- **Where it sits:** in the hub of a scrap grab, between two upright plates 86 mm apart.
- **Job:** tie the sleeve round a tine's pivot back to the hub core, and form the floor of a pocket for slack hoses.
- **Datum:** pivot axis, x outward, z up.
- **Core:** upright face at x = −206.4.
- **Sleeve:** 95 mm outside diameter, centred on the pivot, as long as the gap between the plates.
- **Hoses:** they sink to z = 31 at their underside.
- **Load:** the pivot pulls outward with up to 319 kN; the two upright plates share it.
- **Weather:** rain and grit collect in the pocket and must get out.
- **Yearly need:** 150.

This is a tie first and a floor second. A flat block of 25 mm S355 plate, laser cut to 158.9 × 86 mm, fills the space between core, sleeve and upright plates and is welded in.

It lies from z = 0 to 25. Its lower edge meets the sleeve at its widest point, and the sleeve's curve falls away above that, which leaves a natural groove about 7 mm wide at the top for the weld. The hoses keep 6 mm of clearance above the plate.

A 30 mm hole, 40 mm from the core on the middle line, drains the pocket into the hollow below. Water leaves that hollow by a narrow slot over the closing stop's block, but the slot is only 1.5 mm wide and grit builds up behind it. Once the hollow is full, the drain is shut and the pocket fills up to the hoses. So the roof's hole alone does not get the grit out: the designer of the hub's 25 mm bottom plate is asked for a 30 mm hole in each of its five arms, straight below the roof's, so that what washes through the roof drops out of the hub. The 1,400 mm² left beside such a hole carry the closing stop's 250 kN at 179 MPa, which is little for wear steel. The roof's hole also sets the plate's weakest section: (86 − 30) × 25 = 1,400 mm². If the roof had to take the whole 319 kN alone, the plate would see 228 MPa, still below its yield of about 345 MPa. The weld to the sleeve would not hold that: 10 mm down, its groove is only 2.4 mm wide, so no more than those 10 mm count, and 86 × 10 = 860 mm² would see 371 MPa. The upright plates must carry most of the load, and they do: between core and sleeve they are 170 mm high and 25 mm thick, together 8,500 mm² against the roof's 86 × 25 = 2,150 mm². That leaves the roof about a fifth, 64 kN, or 75 MPa in the weld.

The model, in build123d:

```python
"""Bracket roof. x = 0 is the core's face, 206.4 mm inward of the pivot axis; z = 0 is the pivot axis's height."""

from math import radians, tan
from build123d import *

TINES = 5
SECTOR = 360 / TINES
PIVOT = Vector(300, 0)
BRACKET_T, BRACKET_GAP = 25, 86
BRACKET_OUT = BRACKET_GAP / 2 + BRACKET_T
HUB_FLAT = BRACKET_OUT / tan(radians(SECTOR / 2))  # the brackets' outer faces meet at the core's corners
HUB_PLATE_T = 25
SLEEVE_D = 95
ROOF_LENGTH = PIVOT.X - SLEEVE_D / 2 - HUB_FLAT
ROOF_DRAIN, ROOF_DRAIN_D = Vector(40, 0), 30

with BuildPart() as roof:
    Box(ROOF_LENGTH, BRACKET_GAP, HUB_PLATE_T, align=(Align.MIN, Align.CENTER, Align.MIN))
    with Locations(ROOF_DRAIN):
        Hole(ROOF_DRAIN_D / 2)

result = roof.part
```
